This gear sits on the motor that rolls a painting robot's forearm, and drives a wheel of 36 teeth, module 1.5, 20° pressure angle, whose axis is 49.5 mm away. Measured from the motor's flange face, the wheel's teeth lie from 19 to 28 mm, a fixed plate ends at 10, the floor of the gear case is at 28.8, with an 18 mm recess down to 31.3 for the shaft's end, and the motor's 14 mm shaft ends at 30, with a 5 mm key that stands up to 9 mm from the axis. The motor gives 1.27 N m, three times that at peak, and turns at up to 4,800 rpm in both directions; the gears run in semi-fluid grease in a 51 mm pocket, and 200 are made each year.

The distance settles the teeth: 2 x 49.5 / 1.5 = 66, less 36, leaves 30. The tip circle is 48 mm and clears the pocket by 1.5 mm all round.

At peak the teeth carry 3.8 / 0.0225 = 170 N on a 9 mm face, which is little. Wear from constant reversing matters more, so the gear is 16MnCr5, turned, hobbed and case-hardened. The teeth are thinned by 0.1 mm for backlash.

The fixing needs a hub, and there is room for it only toward the motor. It is 30 mm across and ends 1 mm from the plate. As it is smaller than the 41.25 mm root circle, the hob runs out over it freely.

A 5 mm keyway in the 14 mm bore takes the torque. An M4 set screw through the hub presses on the key, so it holds the gear along the shaft without marking the shaft itself.

The model, in CadQuery:

```python
"""J4 pinion. z = 0 is the teeth's face away from the motor, 28 mm from the motor's flange; z runs toward the motor."""

import math
import cadquery as cq

LEAD = 0.5  # lead-in chamfer on bores and spigots
KEY_DEPTHS = {3: (1.8, 1.4), 5: (3, 2.3), 6: (3.5, 2.8)}  # DIN 6885, by the key's width: in the shaft, in the hub


def polar(r, angle):
    return r * math.cos(math.radians(angle)), r * math.sin(math.radians(angle))


def flank(module, teeth, backlash):
    """(radius, half angle of a tooth) from root to tip of a 20 degree involute."""
    pitch = module * teeth / 2
    base, root, tip = pitch * math.cos(math.radians(20)), pitch - 1.25 * module, pitch + module
    involute = lambda r: math.tan(a := math.acos(min(base / r, 1))) - a
    half = (math.pi * module / 2 - backlash) / (2 * pitch) + involute(pitch)
    return [(r := root + (tip - root) * k / 6, math.degrees(half - involute(r))) for k in range(7)]


def gear_teeth(module, teeth, width, backlash=0.1):
    marks, step = flank(module, teeth, backlash), 360 / teeth
    tip = marks[-1][0]
    outline = cq.Workplane("XY")
    for k in range(teeth):
        middle = k * step
        rising = [polar(r, middle - a) for r, a in marks]
        falling = [polar(r, middle + a) for r, a in reversed(marks)]
        outline = outline.lineTo(*rising[0]) if k else outline.moveTo(*rising[0])
        outline = (
            outline.spline(rising[1:], includeCurrent=True)
            .threePointArc(polar(tip, middle), falling[0])
            .spline(falling[1:], includeCurrent=True)
        )
    return outline.close().extrude(width)


SHAFT = 14
KEY = 5  # width
MODULE = 1.5
TEETH = 30
TEETH_END = 9

GEAR_SCREW_Z = 13
J4_PINION_HUB = (30, 17)  # d, end
J4_PINION_TAP = (4, 7)  # d, depth

hub_d, hub_end = J4_PINION_HUB

# teeth, then the hub and its bore
pinion = (
    gear_teeth(MODULE, TEETH, TEETH_END)
    .faces(">Z")
    .workplane(origin=(0, 0, TEETH_END))
    .circle(hub_d / 2)
    .extrude(hub_end - TEETH_END)
    .faces(">Z")
    .workplane(origin=(0, 0, hub_end))
    .hole(SHAFT)
)
pinion = pinion.faces(">Z").edges().chamfer(LEAD)
pinion = pinion.faces("<Z").edges(cq.selectors.RadiusNthSelector(0)).chamfer(LEAD)

# keyway
reach = SHAFT / 2 + KEY_DEPTHS[KEY][1]
pinion = pinion.cut(cq.Workplane("XY").box(reach, KEY, hub_end, centered=(False, True, False)))

# set screw, into the keyway
tap_d, tap_depth = J4_PINION_TAP
pinion = pinion.cut(
    cq.Workplane("YZ", origin=(hub_d / 2, 0, GEAR_SCREW_Z)).circle(tap_d / 2).extrude(-tap_depth)
)

result = pinion
```
